Model builders need a two-sided control arm that pushes onto a small servo's output and pulls wire links.

- Output spline: 20 teeth, 3.8 mm over the tips, 3.35 at the roots, 2.5 long. The servo's top face lies 2.7 below the spline's tip and must not be touched.
- Held by a 1.5 x 5 mm screw into the spline's end, head 2.5 across.
- The arm may stand up to 2 mm above the spline's tip, without the screw's head.
- Links: 0.8 mm wire, on both sides, with at least three lever lengths between 6 and 12 mm, the longest at least 10.
- Torque up to 0.078 N m, all of which may go to one link.
- It must stay on while the screw is fitted, and go on by hand.
- One per servo: 500,000 a year.

Nylon suits a part that is pushed over a spline and knocked about: it gives instead of cracking. The arm is injection moulded, parted at its flat face and gated at one tip.

The link holes are 0.9 mm, at 6.7, 9.15 and 11.6 mm on each side. Peak torque on the outer hole is 0.078 / 0.0116 = 6.7 N. At the hub's edge, 8.9 mm further in, the arm is 4.9 mm wide and 1.2 thick, so it bends at 60 / 4.8 = 12.5 MPa, which is low for nylon. Towards the tip the moment falls, and the arm narrows to 3.1 mm.

The hub is 5.4 mm across and 3.4 high. Its socket is 2.1 deep, so it bottoms on the spline's tip with 0.6 mm left above the servo and 1.3 mm standing above the tip. The socket's teeth are 0.03 mm tight, which holds the arm until the screw is in. A cone at the mouth guides it on.

CAD program (FreeCAD, mm):

```python
"""Long horn, drawn upside down: its outer face lies on z = 0 and the socket opens toward +z, where the servo is."""

import math
import FreeCAD as App
import Part
from FreeCAD import Vector

DRAFT = 0.6  # degrees
EDGE_R = 0.15
LEAD_IN = 0.1
SPLINE_D, SPLINE_ROOT_D, SPLINE_TEETH, SPLINE_CHAMFER = 3.8, 3.35, 20, 0.35
HUB_D, HUB_H, ARM_T, SOCKET_DEPTH = 5.4, 3.4, 1.2, 2.1
SPLINE_GRIP = 0.03  # a horn pushes on with about 20 N, and stays
HORN_HOLE_D, LINK_HOLE_D = 1.8, 0.9
LONG_HOLES, LONG_TIP_W = (6.7, 9.15, 11.6), 3.1


def polar(radius, degrees):
    return Vector(radius * math.cos(math.radians(degrees)), radius * math.sin(math.radians(degrees)), 0)


def serration(root_d, tip_d, teeth):
    """The toothed outline of the socket, which fits the output's spline."""
    tooth = [(root_d, -0.4), (tip_d, -0.1), (tip_d, 0.1), (root_d, 0.4)]
    points = [polar(d / 2, (k + part) * 360 / teeth) for k in range(teeth) for d, part in tooth]
    return Part.Face(Part.makePolygon(points + points[:1]))


angles = (0, 180)
holes = LONG_HOLES
root_w = HUB_D
tip_w = LONG_TIP_W

# Both arms run tangent from the hub to their round tips
slope = math.degrees(math.asin((root_w - tip_w) / 2 / holes[-1]))
root = polar(root_w / 2, 90 - slope)
tip = polar(tip_w / 2, 90 - slope) + Vector(holes[-1], 0, 0)
end = holes[-1] + tip_w / 2
r1, r2, r3, r4 = [Vector(sx * root.x, sy * root.y, 0) for sx, sy in ((1, -1), (1, 1), (-1, 1), (-1, -1))]
t1, t2, t3, t4 = [Vector(sx * tip.x, sy * tip.y, 0) for sx, sy in ((1, -1), (1, 1), (-1, 1), (-1, -1))]
outline = Part.Wire([
    Part.LineSegment(r1, t1).toShape(),
    Part.Arc(t1, Vector(end, 0, 0), t2).toShape(),
    Part.LineSegment(t2, r2).toShape(),
    Part.Arc(r2, Vector(0, root_w / 2, 0), r3).toShape(),
    Part.LineSegment(r3, t3).toShape(),
    Part.Arc(t3, Vector(-end, 0, 0), t4).toShape(),
    Part.LineSegment(t4, r4).toShape(),
    Part.Arc(r4, Vector(0, -root_w / 2, 0), r1).toShape(),
])
arms = Part.Face(outline).extrude(Vector(0, 0, ARM_T))

hub_h = HUB_H - ARM_T
hub_top_r = HUB_D / 2 - hub_h * math.tan(math.radians(DRAFT))
hub = Part.makeCone(HUB_D / 2, hub_top_r, hub_h, Vector(0, 0, ARM_T))
hub = hub.makeFillet(EDGE_R, [e for e in hub.Edges if e.CenterOfMass.z > HUB_H - 0.01])
part = arms.fuse(hub).removeSplitter()

socket = serration(SPLINE_ROOT_D - SPLINE_GRIP, SPLINE_D - SPLINE_GRIP, SPLINE_TEETH)
socket.translate(Vector(0, 0, HUB_H - SOCKET_DEPTH))
part = part.cut(socket.extrude(Vector(0, 0, SOCKET_DEPTH)))
part = part.cut(Part.makeCone(SPLINE_ROOT_D / 2 - LEAD_IN, SPLINE_D / 2 + LEAD_IN, SPLINE_CHAMFER,
                              Vector(0, 0, HUB_H - SPLINE_CHAMFER)))
part = part.cut(Part.makeCylinder(HORN_HOLE_D / 2, HUB_H))
for angle in angles:
    for r in holes:
        part = part.cut(Part.makeCylinder(LINK_HOLE_D / 2, ARM_T, polar(r, angle)))

result = part.removeSplitter()
Part.show(result)
```
